The head tops the column of a citrus press and holds the lever's axle and the guide of the pressing rod. Take x rearward from the rod's axis, z up from the column's top end, and y from the middle plane.

- Column: 21 mm, at x = 73, entering from below. A 6 × 32 mm spring pin centred on it enters from the rear at z = -9 and alone sets the height.
- Rod: 14 mm, vertical, passing right through in two bushes, 16 mm outside and 12 mm long.
- The rod's 27 mm hub must stop at z = -4.5.
- Axle: 12 mm, along y, at x = 19.5, z = 9. Lever eyes start at y = ±26.3. Between y = 17 and 26, links pass 13 mm from its centre.
- Link pins circle the axle in front; stay within 41 mm of it there.

The squeeze lifts the head with 4 kN, reckoned on the rod's axis. Splashes reach it. Yearly need: 20,000.

Lifted by 4 kN at 73 mm, the head has to pass 292 Nm into the column. I give the column a bore 51 mm deep, so the peak pressure is 6 × 292,000 / (50.5² × 21) = 33 MPa. Its flat floor clears the column's end by 0.5 mm, which leaves the height to the pin.

Between rod and column the body is 31 mm wide and about 34 mm deep. At 55 mm from the rod it bends with about 220 Nm / 6,000 mm³ = 37 MPa, well within ductile iron.

The axle runs in bosses 21 mm across that reach y = ±26. They support it right up to the lever's eyes and stay clear of the links. The rod's bore is 30 mm long with a bush at each end, and a 29 mm spot face under it stops the hub.

It is sand cast on its side, parted on the middle plane. Column and rod bores are cut in one set-up, so they stay parallel. Powder coat finishes it.

The model, in CadQuery:

```python
"""Head. Here z runs up from the table under the press, so the column's top end is at z = COLUMN_TOP."""

from math import cos, radians, sin, tan
import cadquery as cq

DRAFT = 1.5
EDGE = 2
SMALL_EDGE = 0.5
REAM_STOCK, REAM_SHORT = 0.4, 0.6  # a reamed hole is drilled so much smaller and, if its floor is flat, deeper
JIG_POINT = 118
COLUMN_X = 73
COLUMN_D = 21
COLUMN_TOP = 352
CROSS_PIN_D = 6
CROSS_PIN_LENGTH = 32
HEAD_PIN_Z = 343
BUSH_D = 16
HEAD_W, HEAD_Z, HEAD_UNDER, HEAD_TOP, HEAD_REAR, HEAD_STEP = 31, 301.5, 346, 377.5, 90.5, 363.5
HEAD_FRONT, HEAD_THROAT = -14.5, 55.5
HEAD_OUTLINE = [(HEAD_FRONT, HEAD_UNDER), (25, HEAD_UNDER), (HEAD_THROAT, 329.5), (HEAD_THROAT, HEAD_Z),
                (HEAD_REAR, HEAD_Z), (HEAD_REAR, HEAD_STEP), (57.5, HEAD_STEP), (33, HEAD_TOP), (HEAD_FRONT, HEAD_TOP)]
HEAD_CORNER = 3
HEAD_BOSS_D, HEAD_BORE_DEPTH = 21, COLUMN_TOP - HEAD_Z + SMALL_EDGE  # the bore's flat floor clears the column's end, so the pin alone sets the height
STOP_D, STOP_DEPTH = 29, 1.5  # a spot face round the rod stops the hub, with the lever well past its balance
AXLE_X = 19.5
AXLE_Z = 361
PIVOT_D = 12
LINK_Y = 17
LINK_EYE_T = 9
LINK_OUT = LINK_Y + LINK_EYE_T
CROSS_HOLE_END = COLUMN_X - CROSS_PIN_LENGTH / 2 - SMALL_EDGE


def drilled(d, depth, point):
    """A blind hole in from the origin along -X, ending in the drill's point."""
    tip = depth + d / 2 / tan(radians(point / 2))
    return (
        cq.Workplane("XY")
        .polyline([(0, 0), (-tip, 0), (-depth, d / 2), (0, d / 2)])
        .close()
        .revolve(360, (0, 0, 0), (1, 0, 0))
    )


def head_casting():
    """The drafted head with a boss for the axle on each side."""
    side = cq.Sketch().polygon(HEAD_OUTLINE + HEAD_OUTLINE[:1]).vertices().fillet(HEAD_CORNER)
    half = (
        cq.Workplane("XZ")
        .placeSketch(side)
        .extrude(HEAD_W / 2, taper=DRAFT)
        .faces("<Y")
        .edges()
        .fillet(EDGE)
    )

    root, out = (HEAD_BOSS_D / 2, HEAD_W / 2), LINK_OUT
    slope = radians(DRAFT)
    setback = EDGE * tan(radians(45 - DRAFT / 2))  # from the root's corner to the ends of its fillet
    boss = (
        cq.Workplane(cq.Plane(origin=(AXLE_X, 0, AXLE_Z), xDir=(1, 0, 0), normal=(0, 0, -1)))
        .moveTo(0, 0)
        .lineTo(root[0] + EDGE + root[1] * tan(slope), 0)
        .lineTo(root[0] + EDGE, root[1])
        .lineTo(root[0] + setback, root[1])
        .tangentArcPoint((root[0] - setback * sin(slope), root[1] + setback * cos(slope)), relative=False)
        .lineTo(root[0] - (out - root[1]) * tan(slope), out)
        .lineTo(0, out)
        .close()
        .revolve(360, (0, 0, 0), (0, 1, 0))
    )
    return half.union(boss).mirror("XZ", union=True)


column_foot = cq.Workplane("XY", origin=(COLUMN_X, 0, HEAD_Z))
column_bore = (
    column_foot.circle(COLUMN_D / 2).extrude(HEAD_BORE_DEPTH - REAM_SHORT)
    .union(column_foot.circle((COLUMN_D - REAM_STOCK) / 2).extrude(HEAD_BORE_DEPTH))
)

rod_foot = cq.Workplane("XY", origin=(0, 0, HEAD_UNDER))
rod_bore = (
    rod_foot.circle(STOP_D / 2).extrude(STOP_DEPTH)
    .union(rod_foot.circle(BUSH_D / 2).extrude(HEAD_TOP - HEAD_UNDER + EDGE))
)

axle_bore = cq.Workplane("XZ", origin=(AXLE_X, 0, AXLE_Z)).circle(PIVOT_D / 2).extrude(LINK_OUT, both=True)

pin_hole = drilled(CROSS_PIN_D, HEAD_REAR - CROSS_HOLE_END, JIG_POINT).translate((HEAD_REAR, 0, HEAD_PIN_Z))

result = head_casting().cut(column_bore).cut(rod_bore).cut(axle_bore).cut(pin_hole)
```
